Behind a toy's smoked visor, only the lit eyes may be seen; this liner blocks the rest, including the white shell.

Heights are from the table and y from the toy's parting plane, front negative. The visor's inner face is an oval 126.8 wide and 96.8 deep at eye height. Between the visor's rim and the shell's edge there is a gap of 1.6 all round. Eye centres are at x ±27.6, height 108. Each eye must show as two arcs forming a ring 19 wide, 21 high and 4 in stroke, with 1.2 breaks at the sides. The lenses enter from behind and are pressed forward by foam.

Four visor tabs, 8 wide and 1.8 thick, run back to y -2. The middles of their outer faces are at x ±51.5, height 134.5, where they look out 25° upward, and at x ±54.2, height 86, where they look straight out to the side. They bend 0.9 inward on fitting. A rib 0.95 thick comes from the rear along the inner face of each, to y -6. Make 50,000 yearly, for indoor use.

Black ABS, injection moulded, is opaque at a thin wall, so the liner is 1.1 thick and follows the visor 0.2 inside it. That gap keeps the two mouldings, each good to 0.1, from touching.

It needs no fixing of its own. A flange 1.4 thick fills the gap between visor rim and shell and is trapped there, leaving 0.2 for play, which lets the visor travel slightly further while its hooks drop. From outside it reads as a thin black border.

The four tabs would open a view of white plastic, so each passes through a hood with 1.1 walls that leaves room for it to bend. A notch 2 wide in each hood admits the rib from the rear. Beyond the tab's outer face no hood lies behind the flange, so there the flange itself must hide the shell. An opening that let the 0.9 hook through unbent would reach 1.0 beyond that face and leave a strip of white shell about 0.9 wide and 8.6 high in view through the visor. The opening therefore ends about 0.1 beyond the face, which leaves no more than a hairline beside the tab; the hook passes it with a bend of 0.8, within the 0.9 that the hood allows.

The arc windows are cut straight along y, so the tool steel can shut off in them and the lenses slide in from behind. Their corners are rounded, as the eye's arcs should be.

The part in CadQuery (millimetres):

```python
"""Eye mask. A black liner that lets only the four arcs through the visor. The visor's rim traps its flange."""

import math
import cadquery as cq

SIDES = (1, -1)
DRAFT = 0.6
PLAY = 0.2  # between two mouldings, each good to 0.1
LEAD_IN = 0.5
HEAD = [(0, 167), (20, 165), (40, 157), (55, 141.5), (63, 122), (65, 103), (62, 83), (53.5, 67), (34, 55), (0, 50)]
HEAD_WIDTH, HEAD_DEPTH = 130, 100
LIP_PLAY = 0.1
VISOR_EDGE = [(-24, 175), (-14, 139), (-29.5, 103), (-8.5, 70), (-34, 61), (-70, 56)]
VISOR_ROUNDS = [40, 24, 8, 50]
VISOR_WALL = 1.6
MASK_WALL = 1.1
MASK_FLANGE = 1.4
MASK_OUT = VISOR_WALL + PLAY
MASK_IN = MASK_OUT + MASK_WALL
TABS = [(51.5, 134.5, 25), (54.2, 86, 0)]  # x, z of the outer face and the angle it looks out at
TAB_W, TAB_T, TAB_ROOT_Y, CATCH_Y, BARB, BARB_RAMP = 8, 1.8, -24, -5, 0.9, 3
TAB_ROOM = TAB_T + BARB  # inward from a tab's outer face, so that it can bend
LOCK_Y = -6
LOCK_W = 4.5
LOCK_NOTCH = 2
EYE_X, EYE_Z, EYE, EYE_STROKE, EYE_BREAK = 27.6, 108, (9.5, 10.5), 4, 1.2
BAFFLE_Y = -27


def tan(degrees):
    return math.tan(math.radians(degrees))


def drafted(x, z, w, h, y0, y1, draft=DRAFT):
    """A rib or pocket along y: w by h at y0, growing by the draft toward y1."""
    grow = 2 * abs(y1 - y0) * tan(draft)
    return (
        cq.Workplane("XZ", origin=(x, y0, z))
        .rect(w, h)
        .workplane(offset=y0 - y1)
        .rect(w + grow, h + grow)
        .loft(ruled=True)
    )


def head(inset):
    ends = [cq.Vector(1, 0, 0), cq.Vector(-1, 0, 0)]
    line = cq.Edge.makeSpline([cq.Vector(r, z, 0) for r, z in HEAD], ends)
    points = [line.positionAt(k / 24) + line.tangentAt(k / 24).cross(cq.Vector(0, 0, inset)) for k in range(25)]
    dome = cq.Workplane("XZ").spline(points, tangents=ends).close().revolve(180, (0, 0, 0), (0, -1, 0))
    flatten = cq.Matrix([[1, 0, 0, 0], [0, (HEAD_DEPTH - 2 * inset) / (HEAD_WIDTH - 2 * inset), 0, 0], [0, 0, 1, 0]])
    return cq.Workplane(obj=dome.val().transformGeometry(flatten))


def visor_zone(grow=0.0):
    """All that lies in front of the visor's edge; grow moves that edge back."""
    outline = [*VISOR_EDGE, (VISOR_EDGE[-1][0], VISOR_EDGE[0][1])]
    side = cq.Wire.makePolygon([cq.Vector(0, y, z) for y, z in outline], close=True)
    for (y, z), r in zip(VISOR_EDGE[1:], VISOR_ROUNDS):
        spot = cq.Vector(0, y, z)
        corner = min(side.Vertices(), key=lambda v: (v.Center() - spot).Length)
        side = side.fillet2D(r, [corner])
    if grow:
        side = side.offset2D(grow)[0]
    return cq.Workplane("YZ").add(side).toPending().extrude(HEAD_WIDTH, both=True)


def tab_places():
    """For each visor tab: x points outward from its outer face, y to the back."""
    return [cq.Location((s * x, 0, z), (0, 1, 0), -90 + s * (90 - angle)) for x, z, angle in TABS for s in SIDES]


def at_tabs(block):
    return cq.Workplane(obj=cq.Compound.makeCompound([block.val().moved(place) for place in tab_places()]))


def eye_arcs():
    eye = (
        cq.Sketch()
        .circle(EYE[1])
        .circle(EYE[1] - EYE_STROKE, mode="s")
        .rect(3 * EYE[1], EYE_BREAK, mode="s")
        .vertices()
        .fillet(1.2)
    )
    narrow = cq.Matrix([[EYE[0] / EYE[1], 0, 0, 0], [0, 1, 0, 0], [0, 0, 1, 0]])
    arcs = [
        cq.Solid.extrudeLinear(arc.outerWire().transformGeometry(narrow), [], cq.Vector(0, 0, HEAD_DEPTH / 4))
        for arc in eye
    ]
    places = [forward(s * EYE_X, BAFFLE_Y, EYE_Z) for s in SIDES]
    return cq.Workplane(obj=cq.Compound.makeCompound([arc.moved(place) for arc in arcs for place in places]))


def tab_channel(wall, outer, zone):
    """The room of each visor tab, grown by wall. Behind the zone it reaches only so far (outer) beyond the tab's outer face"""
    end = CATCH_Y + BARB_RAMP + 0.5 + wall
    beyond = at_tabs(drafted(outer + 5, 0, 10, 3 * TAB_W, end + 1, TAB_ROOT_Y - 4, draft=-DRAFT)).cut(zone)
    channel = at_tabs(drafted(4 - TAB_ROOM - wall, 0, 8, TAB_W + 0.3 + 2 * wall, end, TAB_ROOT_Y - 12))
    return channel.cut(beyond)


def tab_rooms():
    # the draft adds 0.2 at the flange, whose opening so ends LIP_PLAY beyond the tab's outer face and hides the white shell
    return tab_channel(0, LIP_PLAY - 0.2, visor_zone(-MASK_FLANGE))


def forward(x, y, z):
    """A place whose z points to the front."""
    return cq.Location((x, y, z), (1, 0, 0), 90)


front = visor_zone(-MASK_FLANGE).cut(head(MASK_OUT))
# they keep the white shell from showing behind the visor's tabs
hoods = tab_channel(MASK_WALL, -0.35, visor_zone()).intersect(head(MASK_OUT + MASK_WALL / 2))
mask = (
    head(LIP_PLAY)
    .intersect(visor_zone())
    .cut(front)
    .cut(head(MASK_IN))
    .union(hoods)
    .cut(tab_rooms())
    # a notch in each hood lets the rear half's rib through
    .cut(at_tabs(drafted(LEAD_IN - TAB_T - LOCK_W / 2, 0, LOCK_W, LOCK_NOTCH, LOCK_Y - 1, 0)))
    .cut(eye_arcs())
)

result = mask
```
